Please design the hub between a barn robot's axle and its wheel. Distances run outward along the axle from the robot's middle.

The axle is 35 mm thick up to 255 mm, with a 10 x 8 x 40 key centred at 233 mm, then M20. The hub must press on a bearing's inner ring at 208 mm; a 44 mm washer and a nut clamp it. A cassette seal for a 50 mm shaft, which runs on its own sleeve, lies at 216 to 226 mm in a housing of 80 mm bore, which ends at 236 mm. Straw and slurry must not reach the seal.

The wheel's 15 mm disc has a 65.2 mm centre hole and five 15 mm holes on a 112 mm circle; its inner face sits at 257 mm. Torque peaks at 250 N m. The drive can't be turned from the wheel, yet a dead robot must be towed on its wheels. 800 a year.

Towing decides the outer end. The wheel sits on a 65 mm spigot and is driven by five M12 bolts. With the bolts out, it turns on the greased spigot while the hub stands still, and a circlip keeps it on. The circlip's groove leaves 1.5 mm beyond the disc for plate tolerance and paint.

The inner end protects the bearings. A 50 mm neck, ground as the seat of the seal's sleeve, presses on the bearing ring. Outside the seal a 79 mm step enters the 80 mm housing, and the flange closes its end across a 1 mm gap. Dirt has to pass this labyrinth first. Left open, its gaps, 0.5 mm round the step and 1 mm at the flange, would stop straw but not thin slurry, so they are packed with water-resistant grease. Before the hub goes on, the step's inner face gets a layer 5 mm thick. As the nut draws the hub home, the grease fills the 2 mm space between seal and step, then both gaps, and must come out all round the flange. This is done again whenever the hub has been off. Once a year, with the wheel off, fresh grease is pressed into the gap at the flange from outside, to make up for what slurry and washing take away.

The flange is 20 mm thick and tapped through. The washer and most of the nut sit in a 50 mm recess in the spigot. The key presses its slot with 250 N m / 17.5 mm over about 110 mm², or 130 MPa, which C45 carries. The hub is turned from bar, broached, tapped and ground.

The part in FreeCAD (millimetres):

```python
"""Hub. Its neck carries the seal, and its step closes the housing as a labyrinth, which is packed with grease.

For towing the wheel bolts come out: the wheel then turns on the greased spigot, behind its circlip."""

import math
import FreeCAD as App
import Part
from FreeCAD import Vector

DISC_X, DISC_T, SPIGOT_D, WHEEL_PCD = 257, 15, 65, 112
DISC_PLAY = 1.5  # before the circlip; it takes up the rolled plate's thickness and its paint
BEARING_D = 80
BEARING_W = 18
BEARING_GAP = 22
BEARING_X = 150
BEARING_XS = (BEARING_X, BEARING_X + BEARING_W + BEARING_GAP)
HUB_X, HUB_SEAT_X, HUB_END = BEARING_XS[1] + BEARING_W, 256, 281
SEAL_X = 216
SHAFT_D = 35
KEY_W = 10
KEY_H = 8
KEY_SINK = 5


def sin(angle):
    return math.sin(math.radians(angle))


def cos(angle):
    return math.cos(math.radians(angle))


def polar(r, angle):
    return (r * cos(angle), r * sin(angle))


def ring_of(count, diameter):
    return [polar(diameter / 2, 360 * k / count) for k in range(count)]


def section(profile):
    """The half section of a round piece through (radius, z) or (radius, z, chamfer)."""
    points = []
    for k, (r, z, *size) in enumerate(profile):
        corner = Vector(r, 0, z)
        if size:
            for other in (profile[k - 1], profile[(k + 1) % len(profile)]):
                side = Vector(other[0], 0, other[1]) - corner
                points.append(corner + side * (size[0] / side.Length))
        else:
            points.append(corner)
    return Part.Face(Part.makePolygon(points + points[:1]))


def sleeve(bore, d, z0, z1):
    return section([(bore / 2, z0), (d / 2, z0), (d / 2, z1), (bore / 2, z1)])


def holes(points, d):
    """Right through."""
    return [Part.makeCylinder(d / 2, 1000, Vector(x, y, -500)) for x, y in points]


CLIP_GROOVE_W = 2.65
HOUSING_END = 236
HUB = [(SHAFT_D / 2, HUB_X, 0.5), (25, HUB_X, 1), (25, SEAL_X + 12), (BEARING_D / 2 - 0.5, SEAL_X + 12, 0.5), (BEARING_D / 2 - 0.5, HOUSING_END + 1),
       (69, HOUSING_END + 1, 1), (69, DISC_X, 1), (SPIGOT_D / 2 - 0.03, DISC_X), (SPIGOT_D / 2 - 0.03, HUB_END, 1), (25, HUB_END, 0.5), (25, HUB_SEAT_X),
       (SHAFT_D / 2, HUB_SEAT_X)]
WHEEL_CLIP_X, WHEEL_GROOVE_D = DISC_X + DISC_T + DISC_PLAY, 62  # DIN 471 65
KEYWAY_TOP = SHAFT_D / 2 + KEY_H - KEY_SINK + 0.3

hub = section(HUB).revolve(Vector(0, 0, 0), Vector(0, 0, 1), 360)
groove = sleeve(WHEEL_GROOVE_D, SPIGOT_D, WHEEL_CLIP_X, WHEEL_CLIP_X + CLIP_GROOVE_W).revolve(Vector(0, 0, 0), Vector(0, 0, 1), 360)
keyway = Part.makeBox(KEYWAY_TOP, KEY_W, HUB_SEAT_X - HUB_X, Vector(0, -KEY_W / 2, HUB_X))

result = hub.cut(groove).cut(keyway).cut(holes(ring_of(5, WHEEL_PCD), 12)).removeSplitter()
Part.show(result)
```
